The trolley's 48 V battery must sit still while the machine is carried, tipped and set down on the rails, and must lift straight out for exchange. Design what it stands in.

The pack is 250 × 130 × 80 mm and weighs 4 kg; its width may vary by 1 mm either way. It stands on the beam's flat floor. Two round posts, 12 mm across, stop it lengthwise and hold a clamp over the top. They stand on your part, 133 mm each side of the pack's centre, and an M6 screw comes up through the floor into each.

Self-adhesive foam strip, 15 mm wide and 3 mm thick, is available to take up side play. Allow 3 g sideways, which is 118 N.

Everything goes in from above through an opening of 300 × 139 mm, centred over the pack. Condensation is possible. We need 30 a year.

Posts and clamp already hold the pack lengthwise and down, so only the sides are missing. The tray is a channel with open ends, laser-cut from 2 mm 5052-H32 and folded up along both sides. This alloy bends to a 2 mm inside radius without cracking, and resists condensation uncoated.

Inside it is 134 mm wide. That leaves 2 mm at each side of the pack, where the 3 mm foam is squeezed by a third and still follows a pack 1 mm over or under size. Outside it measures 138 mm, so it just passes the 139 mm opening.

The sides are 22 mm high, enough for the 15 mm foam. With 118 N at the foam's middle, 12.5 mm above the tray's floor, bending over the 286 mm length is 118 × 12.5/(286 × 2²/6) = 8 N/mm².

The length puts both posts fully on the sheet. Their screws pass 6.6 mm holes, 266 mm apart.

The part in OpenSCAD (millimetres):

```openscad
// Battery tray.

$fn = 96;

CLEAR_6 = 6.6;
BATTERY = [250, 130, 80];
BATTERY_ROOM = 2;  // foam takes up this room at each side, and a pack that is 1 under or over
POST_D = 12;
TRAY_T = 2;
TRAY_R = 2;
TRAY = [286, BATTERY[1] + 2 * (BATTERY_ROOM + TRAY_T), 22];
BATTERY_POSTS = [for (s = [-1, 1]) [s * (BATTERY[0] / 2 + BATTERY_ROOM + POST_D / 2), 0]];
eps = 0.01;

length = TRAY[0];
wide = TRAY[1];
high = TRAY[2];

// Plain holes that go down from a level z.
module holes(z, spots, d, depth) {
    for (p = spots)
        translate([p[0], p[1], z - depth - eps])
            cylinder(d = d, h = depth + 2 * eps);
}

// Rounded rectangle that stands on the x axis.
module rounded(w, h, r) {
    translate([0, h / 2])
        offset(r = r)
            square([w - 2 * r, h - 2 * r], center = true);
}

module channel() {
    difference() {
        intersection() {
            rounded(wide, 2 * high, TRAY_R + TRAY_T);
            translate([-wide / 2 - 1, -1])
                square([wide + 2, high + 1]);
        }
        translate([0, TRAY_T])
            rounded(wide - 2 * TRAY_T, 2 * high, TRAY_R);
    }
}

module tray() {
    difference() {
        rotate([90, 0, 90])
            linear_extrude(height = length, center = true)
                channel();
        holes(TRAY_T, BATTERY_POSTS, CLEAR_6, TRAY_T);
    }
}

tray();
```
